At the tip of a robot's wrist, grease must stay in and coolant out where the 50 mm tool flange turns at up to 550°/s. The part closes the wrist head's front face, which is the datum: about 106 × 95 mm, with an 82 mm bore and four M5 threads on 72 × 68 mm.
Inside, the reducer's 62 mm body reaches 6 mm past the datum, and its 72 mm circle of screw heads stays 8 mm behind it. The tool flange begins at 11 mm and ends at 35 mm. A 50 × 68 × 8 lip seal is to run on it. A 3 mm key, laid across the joint between this part and the flange's rim, marks the axis's zero. The head swings in a fork 116 mm wide. 400 a year.

A lip seal needs to sit true to the shaft, so the plate centres itself: a spigot 3 mm long fits the head's 82 mm bore. Behind, it is hollowed to 66 mm, which clears the reducer's 62 mm body.

The seal needs more depth than a cover plate has. A round boss, 78 mm across, therefore rises to 22 mm and holds the seal in a 68 mm seat 8.5 mm deep. The tool flange still stands 13 mm proud of it. A 3 mm slot in the boss's rim takes the zeroing key and stays outside the seal's seat.

The flat joint between plate and head needs a seal too: if bare metal lay on bare metal, coolant could creep through it to the room behind the lip seal. The plate is therefore fitted with a thin bead of liquid flange sealant, laid on the head's clean, dry face in a ring 88 mm across, between the bore and the four screws. It must cure before coolant reaches it, and is scraped off and laid anew whenever the plate has been taken off.

The plate itself is 110 × 100 × 11 mm, so it covers the head's face and passes the fork with 8 mm on each side. Its front edges are bevelled by 5 mm, and the M5 heads are sunk. Aluminium 6061-T6 is light at the end of the arm, and 400 simple plates are milled from stock without a casting pattern.

CAD program (CadQuery, mm):

```python
"""Front plate."""

import cadquery as cq

CLEAR = 5.5  # clearance holes
SINK = 10  # counterbores
LEAD_IN = 0.5  # chamfer at the mouth of each seat
SLIP = 0.04  # what a spigot is under its bore
MASTER_KEY = 3

FLANGE_SEAL = (50, 68, 8)
J6_MOUTH = 82
FRONT_PLATE, FRONT_CORNER, FRONT_THICKNESS, FRONT_BEVEL = (110, 100), 2, 11, 5
FRONT_BOSS, FRONT_BOSS_D, FRONT_SPIGOT = 22, 78, 3  # round the spigot, a ring of liquid flange sealant 88 across seals the plate to the head

plate = (
    cq.Workplane("XY")
    .rect(*FRONT_PLATE)
    .extrude(FRONT_THICKNESS)
    .edges("|Z")
    .fillet(FRONT_BEVEL + FRONT_CORNER)
    .faces(">Z")
    .edges()
    .chamfer(FRONT_BEVEL)
)

boss = (
    cq.Workplane("XY", origin=(0, 0, FRONT_THICKNESS))
    .circle(FRONT_BOSS_D / 2)
    .extrude(FRONT_BOSS - FRONT_THICKNESS)
    .faces(">Z")
    .edges()
    .chamfer(LEAD_IN)
)
spigot = (
    cq.Workplane("XY")
    .circle((J6_MOUTH - SLIP) / 2)
    .extrude(-FRONT_SPIGOT)
    .faces("<Z")
    .edges()
    .chamfer(LEAD_IN)
)
plate = plate.union(boss).union(spigot)

# The stepped bore, as (radius, height) from the spigot up to the boss
seal_r, bore_r, spigot_r = FLANGE_SEAL[1] / 2, 56 / 2, 66 / 2
seal_floor = FRONT_BOSS - FLANGE_SEAL[2] - 0.5
seats = (
    cq.Workplane("XZ")
    .polyline(
        [
            (0, -FRONT_SPIGOT - 1),
            (spigot_r + LEAD_IN, -FRONT_SPIGOT - 1),
            (spigot_r + LEAD_IN, -FRONT_SPIGOT),
            (spigot_r, -FRONT_SPIGOT + LEAD_IN),
            (spigot_r, 11),
            (bore_r, 11),
            (bore_r, seal_floor - LEAD_IN),
            (bore_r + LEAD_IN, seal_floor),
            (seal_r, seal_floor),
            (seal_r, FRONT_BOSS - LEAD_IN),
            (seal_r + LEAD_IN, FRONT_BOSS),
            (seal_r + LEAD_IN, FRONT_BOSS + 1),
            (0, FRONT_BOSS + 1),
        ]
    )
    .close()
    .revolve(360, (0, 0), (0, 1))
)
plate = plate.cut(seats)

# A slot for the mastering key
slot = (
    cq.Workplane("XY", origin=(-FRONT_BOSS_D / 2 - 2, 0, FRONT_BOSS - 3))
    .rect(10, MASTER_KEY)
    .extrude(3 + 1)
    .edges("|Z")
    .fillet(MASTER_KEY / 2 - 0.01)
)
plate = plate.cut(slot)

result = (
    plate.copyWorkplane(cq.Workplane("XY", origin=(0, 0, FRONT_THICKNESS)))
    .rarray(72, 68, 2, 2)
    .cboreHole(CLEAR, SINK, 5)
)
```
